At each end of a measuring machine's long axis, a hydraulic damper catches the moving bridge. This part holds the damper and a limit switch in a groove in the granite table. Datum: the groove's side wall and floor.

- Damper: M25 × 1.5 body, axis along the travel, 20 mm from the wall and 17.5 mm above the floor.
- Switch: M12 × 1 body, parallel to it, 60 mm from the wall at the same height. Both are adjusted lengthwise and locked by nuts; the damper's nut is 32 mm across flats.
- The floor has two M5 threaded bushes, 12 mm deep, 42 mm from the wall and 16 mm apart along the travel.
- The damper pushes back with 320 N.
- Moving parts pass overhead 38 mm above the floor, and lower down 72 mm from the wall.
- Dry, indoors. 300 a year.

Both bodies are threaded, so the simplest holder is a solid block with two tapped holes: M25 × 1.5 and M12 × 1, 40 mm apart. I make it 68 mm wide, 35 mm high and 30 mm along the travel. It stands 3 mm off the groove wall and 3 mm below the parts that pass overhead. The 35 mm height leaves 5 mm of metal above and below the large thread.

The two M5 screws go down between the holes, with 6.7 mm of metal beside the damper thread. Their heads sink into counterbores 5.5 mm deep.

The damper's nut, left as bought, would not clear the floor: its corners reach 18.5 mm from the axis, which lies only 17.5 mm up, so a corner could stand 1 mm below the block and keep it from seating. I have the corners turned down to 34 mm diameter, which clears the floor by 0.5 mm and leaves 11 mm of each flat for the spanner. The nut is tightened before the block goes into the groove.

The damper's 320 N acts 17.5 mm above the floor, a tipping moment of 5.6 N·m. The screws stand 7 and 23 mm from the tipping edge, so the far one takes about 220 N, which is little for M5.

6061-T6 flat bar is sawn to length, counterbored, then drilled and tapped in a jig.

The part in CadQuery (millimetres):

```python
"""Damper block.

x runs across the groove, whose side wall is at x = -174; y runs along the travel from the block's middle, z up from the groove's floor.
"""

import cadquery as cq

CLEAR = {3: 3.4, 4: 4.5, 5: 5.5, 6: 6.6, 8: 9}
COUNTERBORE = {5: (10, 5.5), 6: (11, 7), 8: (15, 9)}  # diameter, depth
PAD_THREAD = 12
DAMPER_THREAD = 25  # the corners of its nut are turned down to a diameter of 34, to clear the floor
Y_DAMPER_X = -154
Y_SWITCH_X = -114
DAMPER_BLOCK_X, DAMPER_BLOCK_T, DAMPER_BLOCK_H, DAMPER_BLOCK_SCREWS = (-171, -103), 30, 35, (-132, 8)

DAMPER_BLOCK_HOLES = [(DAMPER_BLOCK_SCREWS[0], y) for y in (-DAMPER_BLOCK_SCREWS[1], DAMPER_BLOCK_SCREWS[1])]
DAMPER_BLOCK_FACE = cq.Workplane("XZ", origin=(0, -DAMPER_BLOCK_T / 2, 0))

holder = (
    cq.Workplane("XY", origin=(DAMPER_BLOCK_X[0], -DAMPER_BLOCK_T / 2, 0))
    .box(DAMPER_BLOCK_X[1] - DAMPER_BLOCK_X[0], DAMPER_BLOCK_T, DAMPER_BLOCK_H, centered=False)
    .copyWorkplane(DAMPER_BLOCK_FACE)
    .pushPoints([(Y_DAMPER_X, DAMPER_BLOCK_H / 2)])
    .hole(DAMPER_THREAD)
    .copyWorkplane(DAMPER_BLOCK_FACE)
    .pushPoints([(Y_SWITCH_X, DAMPER_BLOCK_H / 2)])
    .hole(PAD_THREAD)
    .copyWorkplane(cq.Workplane("XY", origin=(0, 0, DAMPER_BLOCK_H)))
    .pushPoints(DAMPER_BLOCK_HOLES)
    .cboreHole(CLEAR[5], *COUNTERBORE[5])
)

result = holder
```
